Behind a forearm tray the patient's elbow needs a seat that keeps it from sliding back and gives the upper arm something to lean on, at least 40 mm above the forearm's axis. Measured from that axis, with x forward, the tray's underside is flat at z -42, ends at x -53 and offers two M3 screws at x -45, 14 mm apart; a side stay ends with an M3 screw at x -60, y -53, z 11. The seat takes an elbow up to 80 mm wide and about 12 N of the arm's weight, centred near x -95, touches clothing or skin, gets wiped down, and is made 100 times a year.

A bowl that wraps half round the elbow, with a flat tongue under the tray, is a double-curved shell. At 100 a year that suits sintered PA12, which needs no mould.

The wall is 3 mm thick and leaves 86 mm inside. Its rim is thickened outward, which stiffens the free edge. At the back a 44 degree segment rises to 50 mm above the axis and leans out 6 mm for the upper arm. Its inner face starts flush with the wall, at a radius of 43 mm: at 42 it would leave a square 1 mm ledge where the elbow presses back. The segment's two ends and the cup's front edge are rounded to 1 mm, since they touch skin. Only close beside the tongue, where the tray's floor stands higher, does the front edge stay square. The tongue is 5 mm thick and 28 mm wide. With 12 N acting 50 mm behind the screws it bends with 0.6 Nm, about 7 MPa across the screw holes. A 9 mm boss on the side reaches out to the stay and has a 4 mm hole for a melted-in M3 insert, so the cup is held at a third point. A raised seam line and two round buttons mark the outside.

The part in CadQuery (millimetres):

```python
"""Elbow cup."""

import math
import cadquery as cq

CLEAR = {2: 2.4, 3: 3.4, 4: 4.5, 5: 5.5, 6: 6.6}
HANGER_Y = -53
FOREARM_R = 34
STRAP_T = 1.5
PAD_T = 4
TRAY_T = 2.5
PAD_R = FOREARM_R + STRAP_T
TRAY_R = PAD_R + PAD_T + TRAY_T
CUP_X, CUP_R, CUP_RIM, CUP_T, CUP_TAB, CUP_FRONT, CUP_SCREWS = -85, 46, 17, 3, 5, -55, [(-45, -7), (-45, 7)]
CUP_BUTTONS, CUP_BUTTON_ANGLE, CUP_HEM, CUP_SEAM = (6, 23), 165, (1, 4), -70
REST_TOP, REST_LEAN, REST_ANGLE = 50, 8, 44
CUP_EDGE = 1  # rounds the edges that touch skin
STAY_FOOT = (-60, 11)


def polar(r, angle, about=(0, 0)):
    return about[0] + r * math.cos(math.radians(angle)), about[1] + r * math.sin(math.radians(angle))


def polygon(corners):
    """A polygon through (x, y) or (x, y, corner radius)."""
    sketch = cq.Sketch().polygon([c[:2] for c in [*corners, corners[0]]])
    for x, y, *r in corners:
        if r:
            sketch = sketch.vertices(cq.selectors.NearestToPointSelector((x, y, 0))).fillet(r[0]).reset()
    return sketch


def tangents(wheels):
    """The straights of a band that runs round (x, y, radius): to the left round a positive radius. Each is start, end, heading."""
    runs = []
    for (x0, y0, r0), (x1, y1, r1) in zip(wheels, wheels[1:]):
        heading = math.degrees(math.atan2(y1 - y0, x1 - x0) - math.asin((r1 - r0) / math.hypot(x1 - x0, y1 - y0)))
        runs.append((polar(r0, heading - 90, (x0, y0)), polar(r1, heading - 90, (x1, y1)), heading))
    return runs


def ribbon(wheels, t):
    """The section of a strip that is t thick on the left of its course."""
    runs = tangents(wheels)
    sketch = cq.Sketch()
    for left in (0, t):
        for a, b, h in runs:
            sketch = sketch.segment(polar(left, h + 90, a), polar(left, h + 90, b))
        for (x, y, r), (_, _, h0), (_, _, h1) in zip(wheels[1:-1], runs, runs[1:]):
            sketch = sketch.arc((x, y), r - left, h0 - 90, h1 - h0)
    for p, h in ((runs[0][0], runs[0][2]), (runs[-1][1], runs[-1][2])):
        sketch = sketch.segment(p, polar(t, h + 90, p))
    return sketch.assemble()


def pad(sketch, start, end):
    """Extrudes a sketch in (y, z) from start to end along X."""
    return cq.Workplane("YZ", origin=(start, 0, 0)).placeSketch(sketch).extrude(end - start)


def turn(sketch, angle):
    """Revolves a sketch in (y, z) about the cup's upright axis."""
    return cq.Workplane("YZ", origin=(CUP_X, 0, 0)).placeSketch(sketch).revolve(angle, (0, 0), (0, 1))


floor = -TRAY_R - CUP_T
course = [(0, floor, 0), (10, floor + 14, 14), (CUP_R - 16, 7, 16), (CUP_R, CUP_RIM - 8, 0)]
hem, low = CUP_R + CUP_HEM[0], CUP_RIM - CUP_HEM[1]  # the hem runs smoothly into the wall, so that its front edge can be rounded
wall = ribbon(course, CUP_T)
rim = polygon([(CUP_R - CUP_T, CUP_RIM - 8), (CUP_R, CUP_RIM - 8), (CUP_R, low - 1, 1.5), (hem, low + 1, 1.5),
               (hem, CUP_RIM + 1, 1.5), (CUP_R - CUP_T, CUP_RIM + 1)[:2] + (1.5,)])
part = turn(wall, 180).union(turn(rim, 180))

bend = course[1][:2]
middle = pad(polygon([(-1, bend[1]), (-1, floor - 3), polar(20, -60, bend), bend]), CUP_X, CUP_FRONT)
front = pad(wall, CUP_X, CUP_FRONT).union(pad(rim, CUP_X, CUP_FRONT))
trough = front.intersect(middle)  # ends square behind the tongue, lower than the tray's floor
side = front.cut(middle)
side = side.faces(">X").edges("not <Z").fillet(CUP_EDGE)  # all but the edge that meets the trough
seam = pad(
    ribbon([(0, floor - 0.6, 0), *[(y, z, r + 0.6) for y, z, r in course[1:3]], (CUP_R + 0.6, CUP_RIM - 1, 0)], CUP_T),
    CUP_SEAM - 1, CUP_SEAM + 1,
)
for half in (trough, side, seam):
    part = part.union(half).union(half.mirror("XZ"))

tab = (
    cq.Workplane("XY", origin=(CUP_FRONT - 4, 0, -TRAY_R - CUP_TAB))
    .box(CUP_SCREWS[0][0] + 12 - (CUP_FRONT - 4), 28, CUP_TAB, centered=(False, True, False))
    .edges("|Z").fillet(3)
)
part = part.union(tab)

# The rest's foot lies inside the hem, and its inner face comes out flush with the wall
rest = polygon([(CUP_R - CUP_T + 0.5, CUP_RIM - 3, 1.5), (CUP_R + 0.4, CUP_RIM - 3, 1.5), (CUP_R + REST_LEAN, REST_TOP, 1.5),
                (CUP_R + REST_LEAN - 5, REST_TOP, 1.5), (CUP_R - CUP_T, CUP_RIM, 3)])
back = (
    turn(rest, REST_ANGLE)
    .rotate((CUP_X, 0, 0), (CUP_X, 0, 1), 90 - REST_ANGLE / 2)
    .faces("<Y or >Y").edges().fillet(CUP_EDGE)
)
part = part.union(back)

foot = cq.Workplane("ZX", origin=(STAY_FOOT[0], HANGER_Y, STAY_FOOT[1]))
part = part.union(foot.circle(9 / 2).extrude(-HANGER_Y - CUP_R + 1))
part = part.cut(foot.circle(4 / 2).extrude(7.5))
part = part.cut(
    cq.Workplane("XY", origin=(0, 0, -TRAY_R - CUP_TAB)).pushPoints(CUP_SCREWS).circle(CLEAR[3] / 2).extrude(CUP_TAB)
)

a, _, heading = tangents(course)[1]
for along in CUP_BUTTONS:
    plane = cq.Plane(
        origin=(0, *polar(2, heading + 90, polar(along, heading, a))),
        xDir=(1, 0, 0),
        normal=(0, *polar(1, heading - 90)),
    )
    button = cq.Workplane(plane).circle(7).extrude(4)
    part = part.union(button.rotate((0, 0, 0), (0, 0, 1), CUP_BUTTON_ANGLE).translate((CUP_X, 0, 0)))

result = part
```
